Clamped against a crankshaft shoulder, this part turns with the 15 mm shaft and gives six centrifugal rollers a slope to push against. Measured from the shoulder, the centres of the rollers (18 mm across, 14 mm long) lie 16.6 mm away at 26 mm radius and must reach 22.2 mm at 38 mm radius; they run 38° to each side of three nylon guides, which need a notch 12 mm wide from 34.4 mm radius and a flat seat 21 mm wide, stand 2.6 mm above that seat, and slide on posts whose tops move from 1.9 mm past the shoulder to 9.4 mm short of it. A 22 mm sleeve clamps the part with 39 kN, each roller presses with up to 340 N along the axis and each guide with 75 N sideways, dry at 130 °C, and 50,000 are needed a year.

The rollers must move 5.6 mm along the shaft over 12 mm of radius, which sets the slope at 25°. Each roller gets a flat band 10 mm wide, with rounded flanks between the bands.

One pressing in 16MnCr5, 2.28 mm thick throughout, makes the ramps, the raised centre and the guide seats together. Case hardening gives the ramps a hard running face and the centre a hard clamping face. The notches and the 15.1 mm hole are cut after drawing, so that drawing does not distort them.

The three seats lie 12.6 mm from the shoulder. A guide's top is then at 10.0 mm, still 0.6 mm below the post tops at full travel. The notches have 3 mm corner radii, which keeps sharp corners out of the hardened steel. Three round reliefs of 7.5 mm radius cut the rim between the guides.

The part in FreeCAD (millimetres):

```python
"""Ramp plate. The face on the crankshaft's shoulder is at z = 31.8, the rollers lie below it, and a guide sits on +x."""

import FreeCAD as App
import Part
from FreeCAD import Vector
from math import cos, radians, sin, tan

SHAFT_HOLE = 15.1
LEDGE_Z = 13.1
WALL_R = 53
TRACK_SKEW = 38
PLATE_T, PLATE_Z, PLATE_R = 2.28, 31.8, 43.5
DOME_R, DOME_ROUND, DOME_SLOPE = 18.5, 6, 65
RAMP, RAMP_R, RAMP_Z, RAMP_W = 25, 23.7, 28.7, 10
SEAT_Z, SEAT_IN, SEAT_ROUND, SEAT_DRAFT, SEAT_BLEND, SEAT_FILLET = 19.2, 29.7, 9, 18, 5, 1.5
RELIEF_AT, RELIEF_R = 45.3, 7.5
NOTCH_IN, NOTCH_W, NOTCH_ROUND = 34.4, 12, 3
POSTS = [0, 120, 240]
PAIRS = [post + 60 for post in POSTS]
SLOPE = tan(radians(RAMP))
SKEWS = (TRACK_SKEW, 60 - TRACK_SKEW)
Z_AXIS = (Vector(0, 0, 0), Vector(0, 0, 1))


def polar(r, angle, across=0, z=0):
    """The point r along a direction, and across to the left of it."""
    a = radians(angle)
    return Vector(r * cos(a) - across * sin(a), r * sin(a) + across * cos(a), z)


def section(low, low_r, high, high_r):
    """An upright section from the Z axis out to a sloping side."""
    points = [
        Vector(0, 0, low),
        Vector(low_r, 0, low),
        Vector(high_r, 0, high),
        Vector(0, 0, high),
        Vector(0, 0, low),
    ]
    return Part.Face(Part.makePolygon(points))


def ramp_outline(z, reach):
    """A level line of the plate's flanks: a flat over each track, and round between them."""
    half = RAMP_W / 2
    edges = []
    start = polar(reach, -TRACK_SKEW, half, z)
    for k in range(6):
        skew = SKEWS[k % 2]
        flat = 60 * k + skew
        middle = polar(reach + half * tan(radians(skew / 2)), 60 * k, 0, z)
        end = polar(reach, flat, -half, z)
        edges.append(Part.Arc(start, middle, end).toShape())
        start = polar(reach, flat, half, z)
        edges.append(Part.LineSegment(end, start).toShape())
    return Part.Wire(edges)


def ramp_body(low, high, reach):
    """The plate's flanks from low to high, where they have the given reach."""
    half = RAMP_W / 2
    foot = reach + (high - low) / SLOPE
    flat = section(low, foot, high, reach).extrude(Vector(0, -RAMP_W, 0)).translated(Vector(0, half, 0))
    parts = []
    for k in range(6):
        skew = SKEWS[k % 2]
        inner = half / tan(radians(skew))
        corner = (
            section(low, foot - inner, high, reach - inner)
            .revolve(*Z_AXIS, 2 * skew)
            .rotated(*Z_AXIS, -skew)
            .translated(Vector(half / sin(radians(skew)), 0, 0))
        )
        parts += [flat.rotated(*Z_AXIS, 60 * k + skew), corner.rotated(*Z_AXIS, 60 * k)]
    return parts[0].multiFuse(parts[1:]).removeSplitter()


def seat_room(inset):
    """The sunken seat of a slider, with its sides along the two tracks."""
    floor, nose = SEAT_Z - inset, SEAT_ROUND + inset * tan(radians(45 - SEAT_DRAFT / 2))
    side = section(floor, nose, PLATE_Z, nose + (PLATE_Z - floor) * tan(radians(SEAT_DRAFT)))
    turn = 90 + TRACK_SKEW
    corners = [
        Vector(0, 0, floor),
        polar(PLATE_R, -TRACK_SKEW, 0, floor),
        polar(PLATE_R, TRACK_SKEW, 0, floor),
        Vector(0, 0, floor),
    ]
    wedge = Part.Face(Part.makePolygon(corners)).extrude(Vector(0, 0, PLATE_Z - floor))
    room = wedge.multiFuse([
        side.extrude(Vector(0, -PLATE_R, 0)).rotated(*Z_AXIS, turn),
        side.extrude(Vector(0, PLATE_R, 0)).rotated(*Z_AXIS, -turn),
        side.revolve(*Z_AXIS, 360 - 2 * turn).rotated(*Z_AXIS, turn),
    ]).removeSplitter().translated(Vector(SEAT_IN + SEAT_ROUND, 0, 0))
    # the fillet runs on from the nose along both sides
    bottom = min(room.Faces, key=lambda face: face.CenterOfMass.z)
    arcs = [edge for edge in bottom.Edges if isinstance(edge.Curve, Part.Circle)]
    return room.makeFillet(SEAT_FILLET + inset, arcs)


def plate_form(inset):
    """All that lies under the outer face of the plate (inset 0) or under its roller face (inset PLATE_T)."""
    top = PLATE_Z - inset
    reach = RAMP_R - (PLATE_Z - 1 - RAMP_Z) / SLOPE - inset * tan(radians(RAMP / 2))
    form = ramp_body(LEDGE_Z - 1, top - 1, reach)

    room = seat_room(inset)
    for post in POSTS:
        form = form.cut(room.rotated(*Z_AXIS, post))
    # each seat opens through one round flank, as a hole in that face
    rims = [
        edge
        for face in form.Faces
        for wire in face.Wires
        if not wire.isSame(face.OuterWire)
        for edge in wire.Edges
    ]
    form = form.makeFillet(SEAT_BLEND - inset, rims)

    bend = DOME_ROUND - inset
    corner = DOME_R + bend * tan(radians(DOME_SLOPE / 2))
    slope, middle = radians(DOME_SLOPE), radians(DOME_SLOPE / 2)
    arc_start = Vector(DOME_R + bend * sin(slope), 0, top - bend + bend * cos(slope))
    arc_middle = Vector(DOME_R + bend * sin(middle), 0, top - bend + bend * cos(middle))
    arc_end = Vector(DOME_R, 0, top)
    base = Vector(0, 0, top - 5)
    rim = Vector(corner + 5 / tan(slope), 0, top - 5)
    peak = Vector(0, 0, top)
    profile = Part.Wire([
        Part.LineSegment(base, rim).toShape(),
        Part.LineSegment(rim, arc_start).toShape(),
        Part.Arc(arc_start, arc_middle, arc_end).toShape(),
        Part.LineSegment(arc_end, peak).toShape(),
        Part.LineSegment(peak, base).toShape(),
    ])
    dome = Part.Face(profile).revolve(*Z_AXIS, 360)
    return form.fuse(dome)


holes = [Part.makeCylinder(SHAFT_HOLE / 2, PLATE_Z, Vector(0, 0, LEDGE_Z))]
relief = Part.makeCylinder(RELIEF_R, PLATE_Z, Vector(RELIEF_AT, 0, LEDGE_Z))
for pair in PAIRS:
    holes.append(relief.rotated(*Z_AXIS, pair))

notch = Part.makeBox(WALL_R - NOTCH_IN, NOTCH_W, PLATE_Z, Vector(NOTCH_IN, -NOTCH_W / 2, LEDGE_Z))
uprights = [edge for edge in notch.Edges if abs(edge.Curve.Direction.z) > 0.5]
notch = notch.makeFillet(NOTCH_ROUND, uprights)

plate = Part.Face(ramp_outline(LEDGE_Z, PLATE_R)).extrude(Vector(0, 0, PLATE_Z))
for hole in holes:
    plate = plate.cut(hole)
for post in POSTS:
    plate = plate.cut(notch.rotated(*Z_AXIS, post))
plate = plate.common(plate_form(0)).cut(plate_form(PLATE_T))

result = plate
Part.show(result)
```
